- Job: carries a pruner's cutting head and houses the rod that works it.
- Datum: rear end, which bears on a socket floor. The front end bears on a lip of 23 mm bore, 599 mm away.
- Rear socket: 25.1 mm bore, 44 mm deep. The pole turns in it, 92° each way, against an O-ring in a 27.5 mm groove.
- Front holder: 25.15 mm bore, 47 mm deep, bonded.
- Screws: M5 at 20 mm, underneath; M5 at 573 mm, on the right seen from the rear.
- Inside: a 22.1 mm guide slides near the front, and a 22.3 mm plug is bonded in the rear.
- Load: 4.2 kN of compression at each heavy cut, 6.3 kN as an overload.
- Rain, sap and grit; 20,000 a year.

Both ends fit round bores and the inside is a slideway, so this is a precision-drawn tube, 25 mm outside to h10. I choose 6061-T6 for low mass at the far end of the tool, and anodise it against weather and wear.

A 1.2 mm wall leaves a 22.6 mm bore, 0.25 mm clear of the guide's curved faces. Its 90 mm² carries 4.2 kN at 47 MPa. As a column it would buckle at π²EI/L² = 12 kN, about twice the overload.

The outer edges of both ends have 0.5 mm chamfers, which lead the tube past the O-ring and into the holder. They also narrow the seat: on the front lip only 37 mm² bears, or 114 MPa if the bond carries nothing.

Two 5.5 mm holes clear the M5 screws. They are drilled in one jig, because their quarter-turn spacing sets how the head stands to the socket's slot.

CAD program (FreeCAD, mm):

```python
"""Pole."""

import FreeCAD as App
import Part
from FreeCAD import Vector

SCREW_HOLE_D = 5.5
SLOT_X = 106
SOCKET_FLOOR_X = 86
LEAD_IN = 0.5
POLE_D = 25
POLE_X = SOCKET_FLOOR_X
POLE_L = 599
POLE_WALL = 1.2  # precision-drawn tube, h10 outside
HOLDER_X = 638
SIDE_SCREW_AT = 21

origin = Vector(0, 0, 0)
along_x = Vector(1, 0, 0)

pole = Part.makeCylinder(POLE_D / 2, POLE_L, origin, along_x)
rims = [e for e in pole.Edges if isinstance(e.Curve, Part.Circle)]
pole = pole.makeChamfer(LEAD_IN, rims)
bore = Part.makeCylinder(POLE_D / 2 - POLE_WALL, POLE_L, origin, along_x)

slot_screw_hole = Part.makeCylinder(
    SCREW_HOLE_D / 2, POLE_D, Vector(SLOT_X - POLE_X, 0, 0), Vector(0, 0, -1)
)
side_screw_hole = Part.makeCylinder(
    SCREW_HOLE_D / 2,
    POLE_D,
    Vector(HOLDER_X + SIDE_SCREW_AT - POLE_X, 0, 0),
    Vector(0, -1, 0),
)

result = pole.cut(bore).cut(slot_screw_hole).cut(side_screw_hole)
Part.show(result)
```
